A hollow bevel pinion in a robot's wrist runs in two ball bearings, 35 mm bore and 55 mm outside. Their inner rings are 41.4 mm across at the rim. We must set both the bearings' end play and the pinion's depth of mesh at assembly, without machining anything.

There is a place for an adjusting piece at each end of the bearing pair. One is between the pinion's 41 mm shoulder and the first inner ring, the other between the second inner ring and a retaining ring 40.8 mm across. Each gap comes out between 0.2 and 0.8 mm. The shaft is 35.01 mm there. At peak torque the pinion's teeth push it along the shaft, away from its mate, with about 550 N. A second, smaller bevel pinion runs in bearings inside it and pushes it the same way with about 490 N, so the ring at the shoulder carries up to 1,040 N. Both places are in oil. Two per robot, 2,000 a year, plus the other thicknesses that the fitter picks from.

Two separate things need setting, and two flat rings do it. The sum of their thicknesses sets the bearings' end play, and the difference moves the pinion toward or away from its mate.

Each ring may touch only the turning inner ring. At 41 mm outside it stays within that ring's 41.4 mm rim when centred. If it hangs on the shaft, it stands 0.3 mm past the rim on one side, still clear of the balls, which lie behind that face, and of the outer ring, which begins further out. The 36 mm bore slips over the shaft with 0.5 mm to spare on each side, so the ring can't jam. The fitter centres it by eye before the bearing closes on it, so that it doesn't ride up on the corner of the shoulder. The shoulder's edge has a 0.5 mm chamfer, so the ring rests on it only from 36 to 40 mm across. That is 239 mm², and 1,040 N presses it with only 4.4 MPa.

The middle thickness is 0.5 mm. Brass strip comes in fine steps of thickness, doesn't rust on the fitter's shelf, and is soft enough not to mark the ground faces. A laser cuts every grade from one drawing, with no tool to pay for.

The model, in build123d:

```python
"""Input shim."""

from build123d import *

SHIM = 0.5  # each is picked from 0.2 to 0.8 at fitting; where a stack has one at each end, their sum sets the bearings and their difference the bevels' play
INPUT_SHIM = (41, 36)
UP = (Align.CENTER, Align.CENTER, Align.MIN)


def make_ring(outside, inside, thick):
    """A washer or shim."""
    with BuildPart() as washer:
        Cylinder(outside / 2, thick, align=UP)
        Hole(inside / 2)
    return washer.part


result = make_ring(*INPUT_SHIM, SHIM)
```
